Each wheel of our cat toy needs an outer cap, 400,000 a year for two wheels a toy. Heights are from the wheel's inner face.

The wheel's ABS core has a rim of 24.9 mm outside and 22.7 mm inside diameter that ends at 9.2 mm. A soft tyre sits round it. The tyre's web ends at 7.2 mm, and the cap has to keep it from creeping off. Above the web the tyre leaves an opening of 28.3 mm, and its side ends at 9 mm. On the axis a turning collar, 4.6 mm thick, reaches up to 11.5 mm.

Thrown on its side, the toy should roll back onto its tyres, so it mustn't find a flat to lie on. Someone may pull the cap outward with 45 N. It is the most visible part of the wheel and should show that it turns.

The cap is a dome, 28 mm across with a radius of 32 mm, that rises from 10.2 mm at the edge to 13.4 mm, with a small boss up to 14.35 mm. On that the toy finds no flat to lie on. The wall is 1.5 mm and clears the collar by 0.3 mm.

A skirt reaches down outside the core's rim to 7.2 mm and shuts the tyre's web in. A ledge inside stops on the rim's end, so the cap can't be pushed too far and squash the web.

I mould it in ABS so that solvent cement joins it to the core. Skirt and rim overlap on about 110 mm², and 45 N makes only 0.4 MPa there.

Sixteen slim ribs, 0.35 mm high, run outward from near the boss and make the turning visible. They rise out of the dome and sink back into it, so the cap draws straight from the mould without an undercut. The outer edge is rounded by 0.7 mm.

The part in CadQuery (millimetres):

```python
"""Hubcap."""

from math import hypot, sqrt
import cadquery as cq

WALL = 1.5
RIB = 1.1
CAP_R, CAP_EDGE, CAP_TOP, CAP_BOSS_R, CAP_BOSS_H = 14, 10.2, 13.4, 2.65, 0.95
SPOKES = 16
SPOKE_FROM = 3.7
SPOKE_TO = 12.5
SPOKE_R = 0.5
SPOKE_H = 0.35
RIM_R = 12.45
RIM_H = 9.2
WEB_TOP = 7.2
RATCHET_R = RIM_R - RIB


def crown(start, end, radius):
    """The middle of the shallow arc that bulges upwards from start to end, left to right."""
    dx, dy = end[0] - start[0], end[1] - start[1]
    chord = hypot(dx, dy)
    rise = radius - sqrt(radius**2 - (chord / 2) ** 2)
    return (start[0] + end[0]) / 2 - rise * dy / chord, (start[1] + end[1]) / 2 + rise * dx / chord


def make_hubcap():
    """Its skirt is cemented over the core's rim, and stops on the rim's end."""
    sag = CAP_TOP - CAP_EDGE
    dome = (CAP_R**2 + sag**2) / (2 * sag)
    centre = CAP_TOP - dome

    def height(r, inset=0):
        return centre + sqrt((dome - inset) ** 2 - r**2)

    # a round bead that rises out of the dome and sinks into it again
    mid = (SPOKE_FROM + SPOKE_TO) / 2
    ridge = (
        cq.Workplane("XZ")
        .moveTo(SPOKE_FROM, height(SPOKE_FROM, SPOKE_R + 0.03))
        .threePointArc(
            (mid, height(mid, SPOKE_R - SPOKE_H)),
            (SPOKE_TO, height(SPOKE_TO, SPOKE_R + 0.03)),
        )
    )
    start = cq.Plane(
        origin=(SPOKE_FROM, 0, height(SPOKE_FROM, SPOKE_R + 0.03)),
        xDir=(0, 1, 0),
        normal=ridge.val().tangentAt(0),
    )
    spoke = cq.Workplane(start).circle(SPOKE_R).sweep(ridge)

    inner, ledge = RIM_R + 0.05, RATCHET_R + 0.2
    top = (0, CAP_TOP + CAP_BOSS_H)
    boss = (CAP_BOSS_R, height(CAP_BOSS_R))
    edge = (CAP_R - 0.05, CAP_EDGE)
    back = ledge - 0.3
    section = (
        cq.Sketch()
        .arc(top, crown(top, boss, 3.9), boss)
        .arc(boss, crown(boss, edge, dome), edge)
        .segment(edge, (CAP_R, WEB_TOP))
        .segment((inner + 0.3, WEB_TOP))
        .segment((inner, WEB_TOP + 0.3))
        .segment((inner - 0.03, RIM_H))
        .segment((ledge, RIM_H))
        .segment((back, height(back, WALL)))
        .arc((back, height(back, WALL)), (back / 2, height(back / 2, WALL)), (0, height(0, WALL)))
        .segment((0, height(0, WALL)), top)
        .assemble()
        .vertices(">>X[-2]")  # where the face meets the skirt
        .fillet(0.7)
    )
    cap = cq.Workplane("XZ").placeSketch(section).revolve(360, (0, 0, 0), (0, 1, 0))
    for i in range(SPOKES):
        cap = cap.union(spoke.rotate((0, 0, 0), (0, 0, 1), (i + 0.5) * 360 / SPOKES))
    return cap


result = make_hubcap()
```
